This plate holds a spectrophotometer's hinged arm and pedestal drive in line; 3,000 a year. Origin on its top, under the drop; y forward, z up, mm.
- Deck: seat z −12.5; M3 from below at x/y 0/−115, ±12/−42.
- Glass: top z −7; openings within x ±20.5, y −120 to 20.5; foam seal needs 3 outside them.
- Motor at 0/0: face z −12.5, pilot 22, M2.5 at ±(11.5, 11.5); shaft bush 7.
- Diaphragm: 26 x 1, flush on top.
- Arm: axis y −89, z 6; bearings 9 x 4, centred x −21/20.4, kept at ±23 by M2.5, y −80; knuckle x ±14. Open, heel lands at z −2.3.
- Magnet and stop: 6 bore at y −38.
- Lamp ferrule at y −89: flange seat z −9, M2 at x ±4.8; 3.17 nose, adjustable 0.4.
- Hall sensor and forward-looking camera: y −27.
- 20 N on the arm, 25 off centre.
- Water, ethanol, bleach.

Lugs, sensor housing and bosses stand on both sides of this plate, and milling them from solid would waste most of the metal. I die-cast it in A380, machine only seats and bores, and paint it against bleach.

The plate is 48 x 152 x 5 mm with round ends, which leaves 3.5 mm for the seal beside the largest opening. Bosses reach down through the glass to z −12.5. Deck seats and motor face are milled there as one plane, so the drive stands square to the plate.

Both hinge lugs are reamed to 9.01 mm in one pass, which keeps the bearings in line. The bearing centres lie 41.4 mm apart, so an off-centre pull adds 20 x 25/41.4 = 12 N to one of them.

A recess 2.3 mm deep behind the hinge takes the open arm's heel. The lamp ferrule's nose has a 4.2 mm hole, so it can be centred. All threads cut from below are blind, and no spill can follow them down.

The model, in build123d:

```python
"""Head plate."""

import math
from functools import cache
from build123d import *

DRAFT = 1
REACH = 89
HINGE_Z = 6
PLATE_W, PLATE_L, PLATE_T, RECESS = 48, 152, 5, 2.3
STAGE_T = 5
TAPE_T = 0.5
GASKET_ROOM = 2
UNDER = -PLATE_T - GASKET_ROOM - STAGE_T - TAPE_T  # where the plate stands on the deck
POSTS = [(0, -115), (-12, -42), (12, -42)]
LUG_IN = 14.8
LUG_OUT = 23
LUG_R = 10
KEEPER_Y = 9
BEARING_D = 9
BEARING_SEAT = 9.01
STOP_Y = -38
SENSOR_Y = -27
SENSOR_Z = 3.5
DIAPHRAGM_D = 26
DIAPHRAGM_T = 1
FERRULE_L = 10
LAMP_FACE = 1
FLANGE_D = 15
FLANGE_SCREWS = (-4.8, 4.8)
NOSE_HOLE = 4.2
FLANGE_SEAT = LAMP_FACE - FERRULE_L
MAGNET_SEAT = 6.05
MOTOR_PILOT = 22
MOTOR_SCREWS = [(-11.5, -11.5), (11.5, 11.5)]
BUSH_D = 7
BUSH_SEAT = UNDER + 3.3
SIDES = [Rot(0, 0, 0), Rot(0, 0, 180)]


def tan(degrees):
    return math.tan(math.radians(degrees))


def block(size_x, size_y, z0, z1, at=(0, 0), radius=0, taper=DRAFT):
    """A block of that size at z0, which narrows toward z1."""
    with BuildPart() as part:
        with BuildSketch():
            RectangleRounded(size_x, size_y, radius) if radius else Rectangle(size_x, size_y)
        extrude(amount=abs(z1 - z0), taper=taper)
    return Pos(*at, z0) * Rot(180 * (z1 < z0), 0, 0) * part.part


def pin(d, z0, z1, at=(0, 0), taper=0):
    """A round of that size at z0, which narrows toward z1."""
    h = abs(z1 - z0)
    solid = Solid.make_cone(d / 2, d / 2 - h * tan(taper), h) if taper else Solid.make_cylinder(d / 2, h)
    return Pos(*at, z0) * Rot(180 * (z1 < z0), 0, 0) * solid


def drilled(d, z0, z1, at=(0, 0)):
    """A blind hole from z0 to z1, which ends in the drill's point."""
    h = abs(z1 - z0)
    return Pos(*at, z0) * Rot(180 * (z1 < z0), 0, 0) * turned((0, 0), (d / 2, 0), (d / 2, h), (0, h + d / 2 / tan(59)))


def turned(*profile):
    with BuildPart() as part:
        with BuildSketch(Plane.XZ):
            Polygon(*profile, align=None)
        revolve()
    return part.part


def plate_outline(inset):
    with BuildSketch() as outline, Locations((0, (PLATE_W - PLATE_L) / 2)):
        SlotOverall(PLATE_L - 2 * inset, PLATE_W - 2 * inset, rotation=90)
    return outline.sketch


def lug_slides():
    """The flat outer faces of the hinge lugs, and the cores of their bores."""
    with BuildPart() as slide:
        add(block(60, 40, 0, 20, (LUG_OUT + 30, 0), taper=0))
        with Locations(Pos(0, 0, HINGE_Z) * Rot(0, 90, 0)):
            add(pin(BEARING_D - 0.6, LUG_OUT, LUG_IN - 1, taper=3))
    return [Pos(0, -REACH) * side * slide.part for side in SIDES]


@cache
def plate_room():
    with BuildPart() as room:
        add(block(38, 48, -PLATE_T, -3, (0, -46), 4, 5))
        add(block(12, 6.5, -3, 6.5, (0, SENSOR_Y), 1.5, 3))
        add([pin(10.5, -3, -PLATE_T, (0, STOP_Y), 3), *[pin(8.5, -3, -PLATE_T, at, 3) for at in POSTS[1:]]], mode=Mode.SUBTRACT)
    return room.part


@cache
def plate_casting():
    with BuildPart() as plate:
        with BuildSketch(Plane.XY.offset(-PLATE_T)):
            add(plate_outline(0))
        extrude(amount=PLATE_T, taper=2)
        fillet(plate.edges().group_by(Axis.Z)[-1], 0.6)
        with BuildSketch():  # recess for the open arm
            add(plate_outline(6))
            with Locations((0, -REACH - LUG_R - 1)):
                Rectangle(PLATE_W, 2 * PLATE_L, align=(Align.CENTER, Align.MIN), mode=Mode.SUBTRACT)
            with Locations((0, -REACH - 2)):
                RectangleRounded(2 * LUG_IN - 0.6, 23, 1.5)
        extrude(amount=-RECESS, mode=Mode.SUBTRACT)
        with BuildPart() as lugs:
            with BuildSketch(Plane.YZ), Locations((-REACH, 0)):
                Polygon((-LUG_R - 0.3, 0), (LUG_R + 3.5, 0), (LUG_R + 2, HINGE_Z + LUG_R), (-LUG_R + 0.3, HINGE_Z + LUG_R), align=None)
                fillet(vertices().group_by(Axis.Y)[-1], LUG_R - 0.5)
            extrude(amount=LUG_OUT, both=True)
            add(block(2 * LUG_IN + 1.4, 60, 20, 0, (0, -REACH), taper=2), mode=Mode.SUBTRACT)
        with BuildPart() as housing:  # of the Hall sensor and the camera
            with BuildSketch(), Locations((0, SENSOR_Y)):
                RectangleRounded(26, 11, 1.5)
            with BuildSketch(Plane.XY.offset(9)), Locations((0, SENSOR_Y)):
                RectangleRounded(16, 10, 1.5)
            loft()
        add([pin(31, -PLATE_T, UNDER - 0.5, taper=2), *[pin(6, -PLATE_T, UNDER - 0.5, at, 2) for at in MOTOR_SCREWS]])  # motor pad
        add(pin(MOTOR_PILOT - 1, UNDER - 0.5, BUSH_SEAT - 0.5, taper=3), mode=Mode.SUBTRACT)
        add([pin(8.5, -PLATE_T, UNDER - 0.5, at, 2) for at in POSTS])
        add(pin(FLANGE_D + 1, -PLATE_T, FLANGE_SEAT - 0.5, (0, -REACH), 2))
        add([pin(DIAPHRAGM_D + 0.2, 0, -DIAPHRAGM_T), pin(19, 0, -3.5)], mode=Mode.SUBTRACT)
        add([plate_room(), *lug_slides()], mode=Mode.SUBTRACT)
    return plate.part


with BuildPart() as plate:
    add(plate_casting())
    split(bisect_by=Plane.XY.offset(UNDER))
    add([pin(MOTOR_PILOT + 0.04, UNDER, BUSH_SEAT), pin(BUSH_D, UNDER, 0)], mode=Mode.SUBTRACT)
    add(pin(MAGNET_SEAT, UNDER, 0, (0, STOP_Y)), mode=Mode.SUBTRACT)
    add([pin(FLANGE_D + 2, UNDER, FLANGE_SEAT, (0, -REACH)), pin(NOSE_HOLE, UNDER, 0, (0, -REACH))], mode=Mode.SUBTRACT)
    with Locations(*[(x, -REACH, FLANGE_SEAT) for x in FLANGE_SCREWS]):
        add([pin(2, 0, 4.2), drilled(1.6, 0, 4.9)], mode=Mode.SUBTRACT)  # M2
    for at in MOTOR_SCREWS:
        add([pin(2.5, UNDER, UNDER + 7.2, at), drilled(2.05, UNDER, UNDER + 8, at)], mode=Mode.SUBTRACT)  # M2.5
    for at in POSTS:
        add([pin(3, UNDER, UNDER + 5.8, at), drilled(2.5, UNDER, UNDER + 6.6, at)], mode=Mode.SUBTRACT)  # M3
    with Locations(Pos(0, -REACH, HINGE_Z) * Rot(0, 90, 0)):
        add(pin(BEARING_SEAT, -LUG_OUT, LUG_OUT), mode=Mode.SUBTRACT)
        add([pin(2.5, x * LUG_OUT, x * LUG_IN, (0, KEEPER_Y)) for x in (-1, 1)], mode=Mode.SUBTRACT)  # M2.5
    with Locations(Pos(0, SENSOR_Y, SENSOR_Z) * Rot(-90, 0, 0)):
        add(pin(4, 0, 8), mode=Mode.SUBTRACT)

result = plate.part
```
